This wheel turns over a fixed tower in a servo and takes 0.067 N m at stall. Heights are in mm above the servo's underside.

The tower is 4.7 across and ends at 20.8. A bush flange on it, 2.6 across, ends at 21.0. The driving pinion has 9 teeth of module 0.3, shifted +0.6, at 6.3 centres, with its teeth from 19.7 to 21.3. Above that pinion, on the same axis, is a shank 2.8 across from 21.35 to 22.25.

The wheel drives a coaxial pinion of 8 teeth, module 0.3, shifted +0.6. The pinion's lower end, 21.05 to 22.1, is turned down to 2.8 across.

Other wheels turn below 19.7 and above 22.3. Flanks will not be ground. Number a year: 1,500.

The teeth are wanted beside the tower and the drive above it, so the wheel is a hat. Centres of 6.3 mm give it 33 teeth, 1.2 mm high, from 19.95 to 21.15.

A bore of 5.1 mm clears the tower by 0.2 mm. The roof is 1 mm thick and stays 0.1 mm above the bush flange.

The teeth cannot continue upward. At their radius of 5.07 mm they would cut into the neighbouring shank, so the crown steps in to 6.5 mm.

The roof has a broached socket with the pinion's own tooth form. It is clear on the flanks and 0.01 mm tight on the tips, which centres the wheel. A countersink helps the pinion in.

The steel is 42CrMo4, bought tempered. It is turned from both sides, broached and hobbed, and no later quench distorts the thin hat.

CAD program (CadQuery, mm):

```python
"""Second wheel. Hat-shaped: its crown covers the fixed tower. The open end stands on z = 0, which is 19.95 above the servo's underside."""

import math
import cadquery as cq


class Gear:
    def __init__(self, module, teeth, shift, addendum, thinning):
        self.module = module
        self.teeth = teeth
        self.shift = shift
        self.addendum = addendum
        self.thinning = thinning


SECOND_WHEEL = Gear(0.3, 33, -0.6, 1, 0.08)
SECOND_PINION = Gear(0.3, 8, 0.6, 0.83, 0.04)
PRESSURE_ANGLE = math.radians(20)


def tip_d(gear):
    return gear.module * (gear.teeth + 2 * gear.shift + 2 * gear.addendum)


def base_d(gear):
    return gear.module * gear.teeth * math.cos(PRESSURE_ANGLE)


def root_d(gear):
    return gear.module * (gear.teeth + 2 * gear.shift - 2.5)


GEAR_CHAMFER = 0.15
SECOND_STUB_D = 2.8
HAT_H, HAT_FACE, HAT_D, HAT_BORE, HAT_ROOF = 2.15, 1.2, 6.5, 5.1, 1  # second wheel
STUB_PRESS, FLANK_PLAY = 0.01, 0.01  # a socket grips its stub on the ground lands only


def polar(radius, angle):
    return radius * math.cos(angle), radius * math.sin(angle)


def half_tooth(gear, radius):
    """Half the angle that an involute tooth spans at this radius."""
    roll = math.acos(min(base_d(gear) / 2 / radius, 1))
    thickness = math.pi / 2 + 2 * gear.shift * math.tan(PRESSURE_ANGLE) - gear.thinning
    return thickness / gear.teeth + math.tan(PRESSURE_ANGLE) - PRESSURE_ANGLE - math.tan(roll) + roll


def teeth_sketch(gear, root, tip, play=0):
    """Involute teeth between two radii, the first on +x; play moves each flank outward."""
    pitch, start, wider = 2 * math.pi / gear.teeth, max(root, base_d(gear) / 2), 2 * play / base_d(gear)
    radii = [start + (tip - start) * share for share in (0, 0.12, 0.35, 0.65, 1)]
    foot = half_tooth(gear, root) + wider
    sketch = cq.Workplane("XY").moveTo(*polar(root, -foot))
    for k in range(gear.teeth):
        middle = k * pitch
        rising, falling = [
            [polar(r, middle + side * (half_tooth(gear, r) + wider)) for r in radii] for side in (-1, 1)
        ]
        if start > root:
            sketch = sketch.lineTo(*rising[0])
        sketch = (
            sketch.spline(rising[1:], includeCurrent=True)
            .threePointArc(polar(tip, middle), falling[-1])
            .spline(falling[-2::-1], includeCurrent=True)
        )
        if start > root:
            sketch = sketch.lineTo(*polar(root, middle + foot))
        sketch = sketch.threePointArc(polar(root, middle + pitch / 2), polar(root, middle + pitch - foot))
    return sketch.close()


def gear_sketch(gear):
    return teeth_sketch(gear, root_d(gear) / 2, tip_d(gear) / 2)


def socket_bore(pinion):
    """A socket's keys end above the root fillets of its stub."""
    return round(base_d(pinion) + 0.05, 1)


def socket_sketch(pinion, stub_d):
    """The broached hole that keys a wheel: the stub's own involutes, clear on the flanks and tight across the round lands."""
    return teeth_sketch(pinion, socket_bore(pinion) / 2, (stub_d - STUB_PRESS) / 2, play=FLANK_PLAY)


def socket(keyed_to, stub_d, top):
    """What a wheel gives up for its pinion, which enters by a countersink at the top."""
    sink = (stub_d - socket_bore(keyed_to)) / 2 + GEAR_CHAMFER
    countersink = cq.Solid.makeCone(
        socket_bore(keyed_to) / 2 - GEAR_CHAMFER / 2,
        (stub_d + GEAR_CHAMFER) / 2,
        sink,
        cq.Vector(0, 0, top - sink),
    )
    return socket_sketch(keyed_to, stub_d).extrude(top).union(cq.Workplane(obj=countersink))


wheel = (
    cq.Workplane("XY")
    .circle(HAT_D / 2)
    .extrude(HAT_H)
    .union(gear_sketch(SECOND_WHEEL).extrude(HAT_FACE))
    .cut(cq.Workplane("XY").circle(HAT_BORE / 2).extrude(HAT_H - HAT_ROOF))
    .cut(socket(SECOND_PINION, SECOND_STUB_D, HAT_H))
)

result = wheel
```
